A toy robot's right forearm is a hollow shell in two halves that grips the upper arm at one end and the fist at the other. The outer half is wanted, orange, 100,000 a year.

Positions are (along the forearm from an elbow datum, down), depths outward from the seam, in mm.

- The upper arm enters from above, at 102° to the direction of the fist. It is about 25 wide, its outer face is 9.3 deep, and it has a 4.35 hole at (3.4, −5.8). It must not turn or pull out.
- The fist's neck, 12 wide and 3 deep, leaves at 41 along. Its flange behind, from 38.2 to 39.8, is 16 wide and 6.5 deep, and must be held.
- The inner half brings a 2.6 × 8 tapping screw at (30, 0) and a 1.9 dowel, 3 long, at (12, 10.2).
- A 20 N push at the fist, 52 from the elbow hole, must do no damage.

Closing the two halves should trap both neighbours, so this half needs no fastener of its own beyond the shared screw. It is moulded in orange ABS with a 1 mm wall, about 51 mm long and 17 mm deep.

At the elbow, a 4.2 mm peg enters the upper arm's hole. The arm's face lies only 9.3 mm deep, so the peg is tall. On a 6.4 mm boss with a 2.4 mm core it would have a ring 2 mm thick, and a sink mark would be likely on the orange face. It is therefore one 4.2 mm tube with a 3 mm core down to the wall, which leaves a ring of 0.6 mm at the tip and 0.7 mm at the foot. Two webs 0.6 mm thick brace it.

A 20 N push makes 20 × 52 = 1,040 N mm. If it comes sideways, the 25 mm wide upper arm turns this into about 40 N at the edges of its opening. If it comes from above or below, one edge bears only about 7 mm from the peg's axis and takes 1,040 / 7, about 150 N, and the pegs of the two halves together take as much. On some 14 mm of edge in both halves that is 150 / (14 × 1.6), about 7 MPa. Half of it, 75 N, bends this peg to about 21 MPa at the edge of its webs, where ABS bears about 40. The wall is therefore 1.6 mm thick round that opening, and the elbow's end is ribbed as a seat.

A solid end would be 3.2 mm thick and sink. This one is a 1 mm wall, 1.6 mm beside the opening, with three ribs toward the upper arm and a fourth across them. They are 0.6 mm thick at the seam, and their draft brings them to 0.9 mm at most. That is thick for ribs on a 1 mm roof, so faint marks may still show there. The upper arm's 75 N pushes this end outward about 6 mm from the roof of the shell. If the roof alone holds it, the cross rib, 3.4 mm from the wall, takes 75 × 6 / 3.4, about 130 N. On 10 × 0.6 mm that is about 22 MPa.

At the wrist, a notch with 0.1 mm of play passes the neck but not the flange. A boss with a 2.1 mm pilot hole takes the screw, and another, tied to the wall by a rib, takes the dowel. The screw needs a ring 1.5 mm thick, which sinks on a plain 1 mm wall, so a groove round the foot of its boss thins the wall to 0.7 mm. That makes the mark shallower, but a faint one may still show. A dowel boss 3.8 mm across, solid beyond a 6 mm deep hole, and a 2.4 mm rib would sink too. This boss is therefore 3 mm across with its hole down to the wall, and its rib is 0.6 mm thick at the seam. Draft brings the rib to 0.8 mm at the roof, where a faint mark may show too. A raised panel and guard, 0.6 mm high, are decoration.

The model, in FreeCAD:

```python
"""Right outer forearm.

Places are (u, v): u (x) is down and v (y) is along the forearm from the elbow datum, the reverse of the brief's order. h (z) is the depth outward from the seam.
The upper arm's outlines, ELBOW and ELBOW_PEG have u forward and v up instead; FOREARM_PLACE relates the two frames.
"""

import math
import FreeCAD as App
import Part
from FreeCAD import Vector

WALL = 1
DRAFT = 1.5  # degrees, on faces that show
RIB_DRAFT = 0.6  # degrees, on ribs, bosses and wells
SHUT_OFF = 3  # degrees, on the edges of openings where the halves of the mould shut on each other
THIN = 0.6  # ribs and webs of the outer half, against sink marks on its orange face
GAP = 0.1  # between pieces that lie on each other
S = "smooth"  # marks a point that an outline passes without a corner
PILOT_D, BOSS_D = 2.1, 5.2
DOWEL_D = 2  # pins that locate one half on the other
UPPER_ARM_U = 1.5
UPPER_ARM = [(15, 224), (15.2, 202), (13.3, 197.5), (12.7, 184.5), (9, 177), (5, 173.5)]
UPPER_ARM_PLATE, UPPER_ARM_PLATE_H = [(10.7, 211.7), (10.7, 202), (6.5, 197.5), (5, 192.5)], 0.7
UPPER_ARM_SIDE = (11.4, -0.02)  # depth at the shoulder, and its fall toward the elbow
ARM_WAY_SPREAD = 0.5  # the openings for the upper arm are this much wider at the seam, so that their edges lean
ARM_PEG_D, ELBOW_PEG = 4.2, (UPPER_ARM_U, 180)
ELBOW, FOREARM_DIP, FOREARM_OUT = (-3, 175), 12, 3  # the forearm stands a little further out
FOREARM = ((-10, -5, 5, 9.5, 0.7), (-6.5, -9.5, 9, 13.5, 0.7), (2, -12.5, 12.5, 15.7, 0.7), (14, -16, 14, 16.3, 0.7), (26, -16.3, 14.3, 16, 0.68), (36, -15, 14.5, 14.7, 0.64), (41, -14.3, 14.3, 14.3, 0.62))
WRIST = FOREARM[-1][0]
ELBOW_CORE_D = 3  # makes the outer half's peg a tube
END_RIBS, END_TIE_V = (-3.6, -1.5, 2.4), -6.1  # the elbow end has thin ribs at these u, and one across them at this v
ELBOW_RIM, ELBOW_RIM_T = (-20, -1.5, -12, 19), 1.6  # the wall is thicker round the opening for the upper arm
FOREARM_SCREW, FOREARM_DOWEL = (0, 30), (10.2, 12)
GROOVE_D, GROOVE_WALL = 7.7, 0.7  # round the foot of the screw's boss, and the wall that it leaves
FOREARM_PANEL = [(-4, 4), (-4.5, 24), (0, 28), (6, 27), (6, 6)]
FOREARM_GUARD = [(-20, 15), (-20, 33), (-6.5, 33), (-6.5, 18), (-10, 15)]
TENON_HALF, TENON_T = 6, 3


def tan(degrees):
    return math.tan(math.radians(degrees))


def polar(centre, r, degrees):
    return (centre[0] + r * math.cos(math.radians(degrees)), centre[1] + r * math.sin(math.radians(degrees)))


def bearing(a, b):
    return math.degrees(math.atan2(b[1] - a[1], b[0] - a[0]))


def flipped(outline):
    return [(-u, v) for u, v in reversed(outline)]


def both(half):
    """A symmetric outline from its right half."""
    return half + flipped([p for p in half if p[0]])


def moved(outline, du, dv=0):
    return [(u + du, v + dv) for u, v in outline]


def rect(u0, u1, v0, v1):
    return [(u0, v0), (u1, v0), (u1, v1), (u0, v1)]


def disc(centre, r):
    return [(*polar(centre, r, a), S) for a in range(0, 360, 45)]


def inset(outline, d):
    """The outline with every side moved inward by d."""
    count = len(outline)
    turn = math.copysign(1, sum(outline[i - 1][0] * p[1] - p[0] * outline[i - 1][1] for i, p in enumerate(outline)))
    out = []
    for i, p in enumerate(outline):
        a, b = (polar((0, 0), turn, bearing(*side) + 90) for side in ((outline[i - 1], p), (p, outline[(i + 1) % count])))
        mitre = d / max(1 + a[0] * b[0] + a[1] * b[1], 0.15)
        out.append((p[0] + mitre * (a[0] + b[0]), p[1] + mitre * (a[1] + b[1]), *p[2:]))
    return out


def sides(outline, h):
    """The edges of an outline at h, which is a height or a function of v."""
    points = [Vector(p[0], p[1], h(p[1]) if callable(h) else h) for p in outline]
    if S in outline[0]:
        curve = Part.BSplineCurve()
        curve.interpolate(Points=points, PeriodicFlag=True)
        return [curve.toShape()]
    return [Part.makeLine(p, q) for p, q in zip(points, points[1:] + points[:1])]


def flank(low, high):
    """The face between two edges: flat if they lie in one plane, and ruled if not."""
    if isinstance(low.Curve, Part.Line):
        a, b = (vertex.Point for vertex in low.Vertexes)
        d, c = (vertex.Point for vertex in high.Vertexes)
        if abs((b - a).cross(d - a).normalize().dot(c - a)) < 1e-8:
            return Part.Face(Part.makePolygon([a, b, c, d, a]))
    return Part.makeRuledSurface(low, high)


def enclosed(faces):
    """The solid that the faces enclose."""
    shell = Part.makeCompound(faces)
    shell.sewShape()
    solid = Part.Solid(shell.Shells[0])
    if solid.Volume < 0:
        solid.reverse()
    return solid


def stack(*levels):
    """A solid through (outline, h) levels."""
    edges = [sides(outline, h) for outline, h in levels]
    flanks = [flank(*pair) for low, high in zip(edges, edges[1:]) for pair in zip(low, high)]
    return enclosed([Part.Face(Part.Wire(edges[0])), *flanks, Part.Face(Part.Wire(edges[-1]))])


def prism(outline, h0, h1, draft):
    """True to the outline at h0, and narrower by the draft toward h1; wider, if the draft is negative."""
    return stack((outline, h0), (inset(outline, abs(h1 - h0) * tan(draft)), h1))


def cone(at, d, h0, h1, draft):
    """The same for a circle of diameter d."""
    length = h1 - h0
    return Part.makeCone(d / 2, d / 2 - length * tan(draft), length, Vector(*at, h0))


def root(grow):
    """Bodies begin a little under the parting, each at a depth of its own."""
    return -2 + 0.3 * grow


def slopes(rows):
    """How fast each size changes at each row; not at all where it turns back."""
    chords = [[(q - p) / (b[0] - a[0]) for p, q in zip(a, b)] for a, b in zip(rows, rows[1:])]
    return [[2 * p * q / (p + q) if p * q > 0 else 0 for p, q in zip(a, b)] for a, b in zip(chords[:1] + chords, chords + chords[-1:])]


def eased(rows, v):
    """The row at v, on curves that pass through the given rows and never overshoot them."""
    v = min(max(v, rows[0][0]), rows[-1][0])
    i = max(k for k in range(len(rows) - 1) if rows[k][0] <= v)
    step = rows[i + 1][0] - rows[i][0]
    t = (v - rows[i][0]) / step
    ends = zip(*rows[i : i + 2], *slopes(rows)[i : i + 2])
    return [a + t * t * (3 - 2 * t) * (b - a) + step * t * (1 - t) * ((1 - t) * p - t * q) for a, b, p, q in ends][1:]


def section(rows, v, grow):
    """The row at v of the skin that lies grow outside the given one."""
    near = [(eased(rows, v + grow * math.sin(a / 8)), grow * math.cos(a / 8)) for a in range(-12, 13)]
    most = max if grow > 0 else min
    return -most(r - row[0] for row, r in near), most(row[1] + r for row, r in near), most(row[2] + r for row, r in near), eased(rows, v)[3]


def arch(rows, v, grow, t):
    """The point (u, h) of a section, from t = -1 at one foot over its crown at 0 to the other foot at 1."""
    u0, u1, h, full = section(rows, v, grow)
    s, base = abs(t), root(grow)
    out, up = (3 * a * (1 - a) ** 2 * full + 3 * a * a * (1 - a) + a**3 for a in (s, 1 - s))
    rise = base + (h - base) * up
    return (u0 + u1) / 2 + math.copysign(out, t) * ((u1 - u0) / 2 - rise * tan(DRAFT)), rise


def height(rows, u, v, grow=0):
    lo, hi = -1, 1
    for _ in range(14):
        lo, hi = ((lo + hi) / 2, hi) if arch(rows, v, grow, (lo + hi) / 2)[0] < u else (lo, (lo + hi) / 2)
    return arch(rows, v, grow, lo)[1]


def skin(rows, grow=0):
    """The smooth half body through rows; its flat ends lean in by the draft."""
    fine = [rows[0][0] - grow + (rows[-1][0] - rows[0][0] + 2 * grow) * i / 200 for i in range(201)]
    sections = [section(rows, v, grow)[:3] for v in fine]
    run = [0]
    for i in range(200):
        run.append(run[-1] + math.hypot(fine[i + 1] - fine[i], max(abs(p - q) for p, q in zip(sections[i], sections[i + 1]))))
    count, arches = 3 * len(rows), []
    for i in range(count + 1):
        v = min(zip(run, fine), key=lambda pair: abs(pair[0] - run[-1] * i / count))[1]
        shear = tan(DRAFT) * (1 - 2 * i / count)
        arches.append([Vector(u, v + shear * h, h) for u, h in (arch(rows, v, grow, k / 8) for k in range(-8, 9))])
    surface = Part.BSplineSurface()
    surface.approximate(Points=arches, DegMin=3, DegMax=3, Continuity=2, Tolerance=0.02, ParamType="ChordLength")
    dome = surface.toShape()
    rim = sorted(dome.Edges, key=lambda edge: edge.CenterOfMass.z)
    feet, ends = rim[:2], rim[2:]
    sills = [Part.makeLine(end.Vertexes[0].Point, end.Vertexes[1].Point) for end in ends]
    base = Part.Face(Part.Wire([feet[0], sills[0], feet[1], sills[1]]))
    return enclosed([dome, base, *[Part.Face(Part.Wire([end, sill])) for end, sill in zip(ends, sills)]])


def stamps(rows, rise, outlines, bevel=0.5):
    """Drafted prisms that pass through the skin from under it to over rise."""
    out = []
    for outline in outlines:
        spots = {(p[0] + (q[0] - p[0]) * t, p[1] + (q[1] - p[1]) * t) for p in outline for q in outline for t in (0, 0.5)}
        low = min(height(rows, *p) for p in spots) - 1.7
        high = max(height(rows, *p, rise) for p in spots) + 1.7
        low, spread = low if low > 2 else -1.1, max(bevel, (high - low) * tan(1))
        out.append(stack((inset(outline, -spread * 0.6), low), (inset(outline, spread * 0.4), high)))
    return out


def relief(rows, rise, *outlines):
    """Plates that follow the skin and stand rise above it."""
    raised = skin(rows, rise)
    return [plate for stamp in stamps(rows, rise, outlines) for plate in raised.common(stamp).Solids]


def boss(at, joint=0, d=BOSS_D):
    return cone(at, d, joint, 70, -RIB_DRAFT)


def pilot(at, joint, floor):
    return cone(at, PILOT_D + 0.1, joint - 1, floor, RIB_DRAFT)


def dowel_boss(at):
    return boss(at, d=DOWEL_D + 1)  # a ring of 0.5 doesn't sink


def dowel_hole(at, floor):
    return cone(at, DOWEL_D, 0, floor, RIB_DRAFT)


def rib(u0, u1, v0, v1, tip=0, top=70):
    return prism(rect(u0, u1, v0, v1), tip, top, -RIB_DRAFT)


def notch(u0, u1, v0, v1, h, draft=RIB_DRAFT):
    """An opening in a wall from the parting up to h, where it has these sizes."""
    return prism(rect(u0, u1, v0, v1), h, -4, -draft)


def upper_arm_depth(v):
    depth, fall = UPPER_ARM_SIDE
    return depth - fall * (UPPER_ARM[0][1] - v)


def upper_arm_body(grow, shift=0, spread=0):
    outline = inset(moved(both(UPPER_ARM), UPPER_ARM_U), -grow)

    def level(less):
        return lambda v: upper_arm_depth(v) - less + grow + shift

    plate = inset(moved(both(UPPER_ARM_PLATE), UPPER_ARM_U), -grow)
    body = stack((inset(outline, -spread), root(grow)), (inset(outline, 0.3), level(4)), (inset(outline, 3.4), level(0)))
    return body.fuse(stack((plate, level(1)), (inset(plate, 0.5), level(-UPPER_ARM_PLATE_H))))


def arm_peg(at, shift=0):
    """A peg that keys the upper arm through a hole in its side."""
    return cone(at, ARM_PEG_D, upper_arm_depth(at[1]) + shift - WALL - 0.6, 30, -RIB_DRAFT)


FOREARM_PLACE = App.Placement(Vector(*ELBOW, 0), App.Rotation(Vector(0, 0, 1), -90 - FOREARM_DIP))  # in the frame of the upper arm
FOREARM_SHIFT = -FOREARM_OUT


def from_upper_arm(shape):
    """The shape in the frame of the forearm."""
    return shape.transformed(FOREARM_PLACE.inverse().toMatrix())


def forearm_openings():
    """For the upper arm, and for the fist's tenon."""
    arm_way = upper_arm_body(0.2, FOREARM_SHIFT, ARM_WAY_SPREAD).common(notch(-30, 30, 160, 196, 20, SHUT_OFF))
    return [from_upper_arm(arm_way), notch(-TENON_HALF - GAP, TENON_HALF + GAP, WRIST - 3, WRIST + 1, TENON_T + GAP, SHUT_OFF)]


def make_right_outer_forearm():
    seat = upper_arm_depth(ELBOW_PEG[1]) + FOREARM_SHIFT + 0.7
    inside, rim_inside = skin(FOREARM, -WALL), skin(FOREARM, -ELBOW_RIM_T)
    tie = THIN / 2
    fittings = [boss(FOREARM_SCREW), dowel_boss(FOREARM_DOWEL), rib(*ELBOW_RIM, -3).cut(rim_inside)]
    fittings.append(rib(FOREARM_DOWEL[0], 16, FOREARM_DOWEL[1] - tie, FOREARM_DOWEL[1] + tie))  # it ties the dowel's boss to the wall
    # the long peg is a tube, and has two webs
    u, v = ELBOW_PEG
    fittings += [from_upper_arm(rib(*web, seat + 0.3)) for web in ((u - 12, u + 14, v - THIN / 2, v + THIN / 2), (u - THIN / 2, u + THIN / 2, v - 14, v))]
    fittings += [rib(-12, 12, END_TIE_V - THIN / 2, END_TIE_V + THIN / 2), *[rib(at - THIN / 2, at + THIN / 2, -12, END_TIE_V) for at in END_RIBS]]
    room = inside.fuse(cone(FOREARM_SCREW, GROOVE_D, 10, 30, RIB_DRAFT).common(skin(FOREARM, -GROOVE_WALL)))  # with the groove round the screw's boss

    half = skin(FOREARM).multiFuse(relief(FOREARM, 0.6, FOREARM_GUARD, FOREARM_PANEL, disc((0, -2), 4.8)))
    half = half.cut(room.cut(fittings))
    half = half.common(Part.makeBox(100, 100, 50, Vector(-50, -50, 0)))
    half = half.cut(forearm_openings())
    half = half.fuse(from_upper_arm(arm_peg(ELBOW_PEG, FOREARM_SHIFT)).common(skin(FOREARM, -WALL / 3)))
    half = half.cut([pilot(FOREARM_SCREW, 0, height(FOREARM, *FOREARM_SCREW, -WALL)), dowel_hole(FOREARM_DOWEL, 14).common(inside)])
    half = half.cut(from_upper_arm(cone(ELBOW_PEG, ELBOW_CORE_D, seat - 3, 20, RIB_DRAFT)).common(rim_inside))
    return half.removeSplitter()


result = make_right_outer_forearm()
Part.show(result)
```
